Where an ultraviolet lamp mast passes through a pair of flat plates, the gaps round its core and four glass tubes must be closed against cleaning liquid, and the glass kept from rattling. The plates are held 2 mm apart by four spacer rings, 8 mm in diameter, round M4 screws on a 92 mm radius on the main axes, inside a 212 mm recess. The tubes are 26 mm in diameter on a 51 mm radius, at 45 degrees to those axes; the core is 110 mm round with a flute behind each tube, formed by two 21 mm radius arcs centred 12 mm to either side of the tube's centre, with 3 mm rounded lips and a 2 mm rounded cusp. It lives in UV-C and lamp heat, and 200 a year are required: half for this place, the mast's foot, and half for a collar higher up, where the seal only steadies the glass and the ends of four 14 mm wide ribs stand in for the upper plate.

Solid rubber filling a wide, thin gap has nowhere to bulge, and four M4 screws could hardly squeeze it. A closed-cell sponge gives way within its own volume and still keeps liquid out. I choose soft silicone sponge, which stands UV-C and heat.

The sheet is 3 mm thick and is squeezed to 2, by a third. At an assumed 50 kPa over at most 35,000 mm², that is 1.75 kN, or under 450 N per screw.

The disc is 211 mm across and cut flat in one stroke. Its opening follows the core's outline 0.8 mm inside the metal, and the tube holes are 24.4 mm, so the sponge hugs both core and glass and takes up small errors of position.

Four 7.7 mm holes grip the 8 mm spacers, which then stay in place while the stack is turned over and screwed together.

The part in CadQuery (millimetres):

```python
"""Ring seal. Hugs core and tubes: in the mast's foot it keeps liquid out, in the collar higher up it steadies the glass."""

import math
import cadquery as cq

CORE_R = 55
LOBE_R = 3
FLUTE_R, FLUTE_OFFSET, CUSP_R = 21, 12, 2  # a flute is two arcs, centred this far to either side of its tube, so that they throw the light past it
LAMP_R = 51
LAMP_D = 26
RING_D = 220
RING_WALL = 4
RING_PLAY = 0.5
RING_SCREW_R = 92
SEAL_T = 3
SEAL_GRIP = 0.8
SEAL_SPACER_HOLE = 7.7
RING_FLOOR_D = RING_D - 2 * (RING_WALL + RING_PLAY)


def polar(r, angle):
    return cq.Vector(r * math.cos(math.radians(angle)), r * math.sin(math.radians(angle)), 0)


def circle(r, count, start=0):
    return [polar(r, start + 360 * k / count).toTuple()[:2] for k in range(count)]


LAMPS = circle(LAMP_R, 4, 45)
RING_SCREWS = circle(RING_SCREW_R, 4)


def core(height, grow=0):
    """Round, with a reflecting flute behind each tube; the flute's two arcs meet in a cusp."""
    core_r, flute_r = CORE_R + grow, FLUTE_R - grow
    flute_dist = math.hypot(LAMP_R, FLUTE_OFFSET)
    flute_angle = 45 - math.degrees(math.atan2(FLUTE_OFFSET, LAMP_R))
    reach = (core_r**2 + flute_dist**2 - flute_r**2) / (2 * core_r * flute_dist)
    lobe_angle = flute_angle - math.degrees(math.acos(reach))  # half of a lobe
    cusp_dist = LAMP_R - math.sqrt(flute_r**2 - FLUTE_OFFSET**2)

    def flute_middle(start, end, centre):
        return centre + ((start + end) * 0.5 - centre).normalized() * flute_r

    start = polar(core_r, -lobe_angle)
    section = cq.Workplane("XY").moveTo(start.x, start.y)
    for turn in (0, 90, 180, 270):
        lobe_end = polar(core_r, turn + lobe_angle)
        cusp = polar(cusp_dist, turn + 45)
        next_lobe = polar(core_r, turn + 90 - lobe_angle)
        middles = (
            polar(core_r, turn),
            flute_middle(lobe_end, cusp, polar(flute_dist, turn + flute_angle)),
            flute_middle(cusp, next_lobe, polar(flute_dist, turn + 90 - flute_angle)),
        )
        for middle, end in zip(middles, (lobe_end, cusp, next_lobe)):
            section = section.threePointArc((middle.x, middle.y), (end.x, end.y))

    return (
        section.close()
        .extrude(height)
        .edges("|Z")
        .filter(lambda e: math.hypot(e.Center().x, e.Center().y) > core_r - 0.01)
        .fillet(LOBE_R + grow)
        .edges("|Z")
        .filter(lambda e: math.hypot(e.Center().x, e.Center().y) < cusp_dist + 0.01)
        .fillet(CUSP_R + grow)
    )


seal = (
    cq.Workplane("XY")
    .circle(RING_FLOOR_D / 2)
    .extrude(SEAL_T)
    .cut(core(SEAL_T, -SEAL_GRIP))
    .faces(">Z")
    .workplane(origin=(0, 0, SEAL_T))
    .pushPoints(LAMPS)
    .hole(LAMP_D - 2 * SEAL_GRIP)
    .faces(">Z")
    .workplane(origin=(0, 0, SEAL_T))
    .pushPoints(RING_SCREWS)
    .hole(SEAL_SPACER_HOLE)
)

result = seal
```
